The radio link of a small driven robot needs its stub aerial above the circuit boards, whose tops and plugs reach about 65 mm over the deck. This part carries the aerial.

- Stands upright on a flat 4 mm deck. A 2.9 x 13 mm tapping screw comes up through the deck on the part's axis.
- The aerial is 7 mm in diameter and 22 mm high. A spigot below it, 3.9 mm in diameter and 13 mm long, is glued in.
- The aerial's foot should be 75 to 95 mm above the deck.
- No metal near the aerial.
- A stray lead may push with 2 N at the aerial's tip.
- Free space around the axis: 7 mm in radius, but for the aerial's own thin lead. A battery lead, 2.6 mm thick, passes 9 mm from the axis, 86 mm above the deck.
- Indoor use; one piece a year.

A length of 9 mm beech dowel does this job with a saw and a drill, and wood does not disturb the aerial. At 84 mm it lifts the aerial's foot well clear of the boards and plugs. It does not clear the battery lead, which passes about 4 mm from the aerial's side, so the need for no metal nearby is not met as drawn. That lead must be tied back to at least 20 mm from the axis before the robot is driven.

The top hole is 4 mm in diameter and 14 mm deep, so the spigot goes fully home with room for glue and 2.5 mm of wood around it. The pilot hole in the foot is 2 mm by 12 mm. The screw enters 9 mm after passing the deck, so it never reaches the bottom of the hole.

A push of 2 N at the tip, 106 mm up, gives 212 N mm at the foot. The dowel bends at about 3 MPa there, which is little for beech. The screw sees about 212/4.5 = 47 N of pull. It sits in end grain, so it should be driven once and not over-tightened.

The part in CadQuery (millimetres):

```python
"""Mast."""

import cadquery as cq

PILOT_WOOD = 2
MAST_D = 9
MAST_HEIGHT = 84
MAST_PILOT, AERIAL_SOCKET = (PILOT_WOOD, 12), (4, 14)

(d, deep), (top_d, top_deep) = MAST_PILOT, AERIAL_SOCKET
floor = MAST_HEIGHT - top_deep

pilot = (
    cq.Workplane("XZ")
    .polyline([(0, 0), (d / 2, 0), (d / 2, deep), (0, deep + 0.3 * d)])
    .close()
    .revolve(360, (0, 0), (0, 1))
)
socket = (
    cq.Workplane("XZ")
    .polyline([(0, floor - 0.3 * top_d), (top_d / 2, floor), (top_d / 2, MAST_HEIGHT), (0, MAST_HEIGHT)])
    .close()
    .revolve(360, (0, 0), (0, 1))
)

result = cq.Workplane("XY").circle(MAST_D / 2).extrude(MAST_HEIGHT).cut(pilot).cut(socket)
```
